Job: close the back of a 72 mm submerged motor, hold its thrust bearing and shaft seals, and carry the propeller guard. Zero is the motor tube's rear rim, positive aft.

- Tube: M64 x 1 thread from −15.5 to −7.5, then a 66 mm bore to the rim.
- Winding: Ø57.4, ending at −2.7. The stator's stack ends at −15.5, and its insulation, Ø58.4, at −14.7.
- Bearing: 28 x 8, from 3 to 11, with 360 N of thrust both ways.
- Shaft seals: two of 24 x 7 on a 15 mm sleeve that turns with the shaft, with a 3 mm grease room between, aft of the bearing. A flange on the shaft turns from 39 on.
- Guard: its hub has a 56.2 mm socket, starts at 10.2 with 65 mm outside, and seats at 32. It has four screw holes for M4 on radius 20, 90° apart, and a 30.4 mm opening. Side knocks on it reach 300 N.

The motor room must be leak-tested from this end after assembly. Salt water, sand; 1,000 a year.

I turn the shield from 6061-T6 and anodise it. An M64 thread 6 mm long screws into the tube, and a 65.9 mm spigot behind it carries an O-ring groove 2.7 mm wide. Two flats, 50 mm apart on the 56 mm tail, take the spanner.

The bearing drops in from the front against a shoulder at 11. A circlip groove on its front side takes forward thrust: 360 N on 0.7 mm of depth is 6 MPa.

The seals go in from behind, so they can be changed with the motor closed. Their 24 mm bore runs from 17.3 to the end at 38, with its own circlip groove. It needs more length than the guard's seat at 32 gives, so a 30 mm boss carries it on through the hub's opening.

A cone takes the outside from 72 to 65 mm, level with the guard. The test port is an M5 hole on radius 20 that runs through to the winding, with a recess for a sealed screw. The guard hides it afterwards.

The part in CadQuery (millimetres):

```python
"""Rear shield."""

from math import cos, radians, sin, tan
import cadquery as cq

POD_D = 72
EDGE = 0.3  # broken edge at the spigot's front
LEAD = 0.5  # lead-in chamfer
PITCH = {3: 0.5, 4: 0.7, 5: 0.8, 8: 1.25}  # ISO metric coarse
SPIGOT_D = 65.9
GROOVE_D, GROOVE_W = 62.9, 2.7
BEARING_D = 28
BEARING_W = 8
REAR_BEARING_AT = 107
RELIEF_D, RELIEF_L = 23, 3
BORE_CLIP_D = 29.4
BORE_CLIP_GROOVE = 1.3
SEAL_D = 24
SEAL_W = 7
SEAL_PLAY = 0.4
SEAL_SPACER, SEAL_SPACERS = (23.9, 17, 1.5), 2
SEAL_PITCH = SEAL_W + SEAL_SPACERS * SEAL_SPACER[2]
SEAL_CLIP_D = 25.2
SEAL_CLIP_GROOVE = 1.3
SEAL_CLIP_LAND = 2
WINDING_ROOM_D = 59
BARREL_END_AT = 104
CONE_L, CONE_END_D = 10, 65
SHIELD_M = 64
SHIELD_PITCH = 1
SHIELD_SPIGOT_L, SHIELD_THREAD_L, SHIELD_RELIEF_D, SHIELD_RELIEF_W, SHIELD_GROOVE = 15, 6, 62.4, 2, -5.1
SHIELD_WEB, TAIL_D, TAIL_END, BOSS_D, BOSS_END, PASSAGE_D = -1, 56, 32, 30, 38, 20
FLATS_AF, FLATS_L = 50, 12  # for the spanner that screws the shield in
SEAL_CLIP_AT = BOSS_END - SEAL_CLIP_LAND - SEAL_CLIP_GROOVE
SEAL_SEAT = SEAL_CLIP_AT - SEAL_PLAY - SEAL_W - SEAL_PITCH
DUCT_M, DUCT_SCREW_R, DUCT_THREAD_L = 4, 20, 9
DUCT_SCREW_ANGLES = (45, 135, 225, 315)
TEST_M, TEST_ANGLE, TEST_BORE_D, TEST_BORE_DEPTH, TEST_THREAD_L = 5, 90, 9, 5.5, 10  # leak-test port
TEST_SEAT_D = 7.5
TEST_SEAT_DEPTH = 0.8


def polar(radius, angle):
    return radius * cos(radians(angle)), radius * sin(radians(angle))


def round_feature(d, z0, z1):
    """A cylinder on the Z axis from z0 to z1."""
    return cq.Workplane("XY", origin=(0, 0, z0)).circle(d / 2).extrude(z1 - z0)


def revolved(*corners):
    """A section revolved about Z, from (diameter, z) corners."""
    points = [(d / 2, z) for d, z in corners]
    return cq.Workplane("XZ").polyline(points).close().revolve(360, (0, 0), (0, 1))


def groove(d, root, z, width):
    """Corners of a groove that starts at z on a diameter d."""
    return [(d, z), (root, z), (root, z + width), (d, z + width)]


def oring_groove(z):
    return groove(SPIGOT_D, GROOVE_D, z, GROOVE_W)


def tap_drill_depth(m, thread_l):
    return thread_l + 2 * PITCH[m]


def point_l(d):
    """Length of a 118 degree drill point."""
    return d / 2 / tan(radians(59))


def tapped_hole(m, thread_l):
    """A blind tapped hole down -Z from the origin, as a solid to cut."""
    core, depth = m - PITCH[m], tap_drill_depth(m, thread_l)
    return revolved(
        (0, 0), (m, 0), (m, -thread_l), (core, -thread_l),
        (core, -depth), (0, -depth - point_l(core)))


BEARING_SEAT = REAR_BEARING_AT + BEARING_W - BARREL_END_AT

front, relief, clip = -SHIELD_SPIGOT_L, SHIELD_THREAD_L - SHIELD_SPIGOT_L, BEARING_SEAT - BEARING_W
land = relief + SHIELD_RELIEF_W
shield = revolved(
    (WINDING_ROOM_D, front + LEAD), (WINDING_ROOM_D + 2 * LEAD, front),
    (SHIELD_M - 2 * SHIELD_PITCH, front), (SHIELD_M, front + SHIELD_PITCH), (SHIELD_M, relief),
    (SHIELD_RELIEF_D, relief), (SHIELD_RELIEF_D, land), (SPIGOT_D - 2 * EDGE, land), (SPIGOT_D, land + EDGE), *oring_groove(SHIELD_GROOVE),
    (SPIGOT_D, 0), (POD_D, 0), (POD_D, LEAD), (CONE_END_D, CONE_L), (TAIL_D, CONE_L), (TAIL_D, TAIL_END - LEAD), (TAIL_D - 2 * LEAD, TAIL_END),
    (BOSS_D, TAIL_END), (BOSS_D, BOSS_END - LEAD), (BOSS_D - 2 * LEAD, BOSS_END), (SEAL_D + 2 * LEAD, BOSS_END), (SEAL_D, BOSS_END - LEAD),
    (SEAL_D, SEAL_SEAT), (PASSAGE_D, SEAL_SEAT), (PASSAGE_D, BEARING_SEAT + RELIEF_L), (RELIEF_D, BEARING_SEAT + RELIEF_L),
    (RELIEF_D, BEARING_SEAT), (BEARING_D, BEARING_SEAT), (BEARING_D, SHIELD_WEB + LEAD), (BEARING_D + 2 * LEAD, SHIELD_WEB),
    (WINDING_ROOM_D, SHIELD_WEB))
shield = shield.cut(round_feature(BORE_CLIP_D, clip - BORE_CLIP_GROOVE, clip))
shield = shield.cut(round_feature(SEAL_CLIP_D, SEAL_CLIP_AT, SEAL_CLIP_AT + SEAL_CLIP_GROOVE))

tail_face = cq.Workplane("XY", origin=(0, 0, TAIL_END))
flats = tail_face.circle(TAIL_D).rect(FLATS_AF, TAIL_D + 2).extrude(-FLATS_L)  # spanner flats
shield = shield.cut(flats)

duct_hole = tapped_hole(DUCT_M, DUCT_THREAD_L)
for angle in DUCT_SCREW_ANGLES:
    shield = shield.cut(duct_hole.translate((*polar(DUCT_SCREW_R, angle), TAIL_END)))

test_port = [polar(DUCT_SCREW_R, TEST_ANGLE)]  # test port
shield = (
    shield.copyWorkplane(tail_face)
    .pushPoints(test_port)
    .cboreHole(TEST_M - PITCH[TEST_M], TEST_BORE_D, TEST_BORE_DEPTH)
    .pushPoints(test_port)
    .hole(TEST_SEAT_D, TEST_BORE_DEPTH + TEST_SEAT_DEPTH)
    .pushPoints(test_port)
    .hole(TEST_M, TEST_BORE_DEPTH + TEST_THREAD_L)
)

result = shield
```
